A small pen slide runs on two of these upright guides, at 2,000 a year. Bronze bushes with a 3 H7 bore travel on them thousands of times a day, without further oiling. Each guide is held in two flanges, each 2 mm thick, whose outer faces are 44.5 mm apart; being folded sheet, they may vary by a few tenths. One guide is pressed into a 2.97 mm hole at its lower end, the other stands loosely in slots, and neither may work out. A lifting arm passes just above the pressed guide, so nothing there may stand more than 2 mm over the upper flange. The worst load is 41 N, sideways at mid-length.

Bronze running on the same short stretch calls for a hard, smooth surface that doesn't rust, so I take 420 stainless, hardened and then ground to 2.99 mm. That leaves 0.01 mm in the bush and 0.02 mm of press in the tight hole.

At 41 N over a span of 42.5 mm the bending moment is 436 N mm, or about 166 MPa, and the rod bends 0.08 mm. Hardened steel takes this easily.

Clips hold it, since a thread or head would need more room. Grooves 2.3 mm in diameter and 0.65 mm wide lie 1 mm from each end. They leave 44.9 mm between them, 0.4 mm more than the flanges, for the folds' tolerance. The length is 48.2 mm, and the upper end stands 1.65 mm proud with its clip down on the flange. The tight guide is pressed in to that height and stays there. The loose one can ride up by the 0.4 mm of play, to 2.05 mm, but the arm doesn't pass over it. Grooves and chamfers are turned before hardening.

CAD program (CadQuery, mm):

```python
"""Z rod."""

import cadquery as cq

TURNED_EDGE = 0.2
FRAME_Z = (29, 73.5)
FRAME_H = FRAME_Z[1] - FRAME_Z[0]
Z_ROD_D = 2.99
Z_ROD_PLAY = 0.4
CLIP_GROOVE_D = 2.3
CLIP_GROOVE = 0.65
Z_ROD_END = 1
Z_ROD_L = FRAME_H + Z_ROD_PLAY + 2 * (CLIP_GROOVE + Z_ROD_END)

shaft = (
    cq.Workplane("XY")
    .circle(Z_ROD_D / 2)
    .extrude(Z_ROD_L)
    .edges("%CIRCLE")
    .chamfer(TURNED_EDGE)
)
for z in (Z_ROD_END, Z_ROD_L - Z_ROD_END - CLIP_GROOVE):
    groove = (
        cq.Workplane("XY", origin=(0, 0, z))
        .circle(Z_ROD_D)
        .circle(CLIP_GROOVE_D / 2)
        .extrude(CLIP_GROOVE)
    )
    shaft = shaft.cut(groove)

result = shaft
```
